The rear bearing of a servo motor, 47 mm outside and 14 mm wide, has to slide along its seat as the shaft warms, pushed by a 90 N wave washer that takes up the next 2.2 mm behind it. The end shield round it is die-cast aluminium with a hub about 60 mm in diameter, and this part gives the bearing its seat there, from just ahead of the bearing's front face to the back of the washer. It carries 279 N radially at up to 100 °C and must neither turn nor creep in the hub; 20,000 a year.

An aluminium seat would outgrow the bearing by about 0.04 mm between room temperature and 100 °C, and a loose ring creeps and wears its bore. Steel grows with the bearing. The aluminium round it slackens its grip as it warms, which lets the steel bore open by about 0.013 mm more than the bearing at 100 °C, a third of what an aluminium seat would.

The sleeve is turned from S235 tube, 52 mm outside and 17.2 mm long, which covers bearing and washer with 1 mm to spare in front. The bore is 47.01 mm, so the wall is 2.5 mm. The shield is cast round it, and the metal shrinks onto the outside. A groove 3 mm wide and 0.6 mm deep at mid-length fills with aluminium and locks the sleeve endways, leaving 1.9 mm of steel under it. Casting heat can distort so thin a ring, so the bore is finished in the shield. A sleeve already bored to 47.01 mm would leave nothing to cut there, so it goes into the die with a plain bore of 46 mm, 0.5 mm a side under size, and the 47.01 mm and the chamfer are turned after casting. The model builds this blank in `bearing_sleeve_blank`, for the tube's turner, and cuts the finished seat out of it. The shield's designer is asked for a die core that enters the 46 mm bore. A 0.5 mm chamfer at the front leads the bearing in.

The model, in CadQuery:

```python
"""Bearing sleeve.

z runs toward the motor's rear from the end shield's joint face with the frame, which lies 7 mm behind
the bearing's front face. REAR_AT counts the other way, from the motor's mounting face toward the shaft's tip.
"""

import cadquery as cq

LEAD = 0.5  # lead-in chamfer of bores and spigots
FLANGE = 12
REAR_OD = 47
REAR_WIDE = 14
REAR_AT = -128
WAVE_HIGH = 2.2
SLEEVE_OD, SLEEVE_GROOVE, SLEEVE_GROOVE_DEEP = 52, 3, 0.6  # the floating bearing's steel seat, cast into the rear shield
REAR_SEAT_D = REAR_OD + 0.01  # H6
FRAME_LONG = 123
FRAME_BACK = -FLANGE - FRAME_LONG
REAR_HUB_IN = 8

WAVE_SEAT = FRAME_BACK - REAR_AT + REAR_WIDE + WAVE_HIGH


def sleeve_outside():
    """(radius, z) as it lies in the rear shield; the groove anchors it."""
    r, middle = SLEEVE_OD / 2, (WAVE_SEAT - REAR_HUB_IN) / 2
    near, far = middle - SLEEVE_GROOVE / 2, middle + SLEEVE_GROOVE / 2
    return [(r, -REAR_HUB_IN), (r, near), (r - SLEEVE_GROOVE_DEEP, near), (r - SLEEVE_GROOVE_DEEP, far), (r, far), (r, WAVE_SEAT)]


def make_bearing_sleeve():
    """As it is finished in the shield: bore and chamfer are turned after casting."""
    bore = REAR_SEAT_D / 2
    inside = [(bore, WAVE_SEAT), (bore, LEAD - REAR_HUB_IN), (bore + LEAD, -REAR_HUB_IN)]
    return (
        cq.Workplane("XZ")
        .polyline([*sleeve_outside(), *inside])
        .close()
        .revolve(360, (0, 0, 0), (0, 1, 0))
    )


result = make_bearing_sleeve()
```
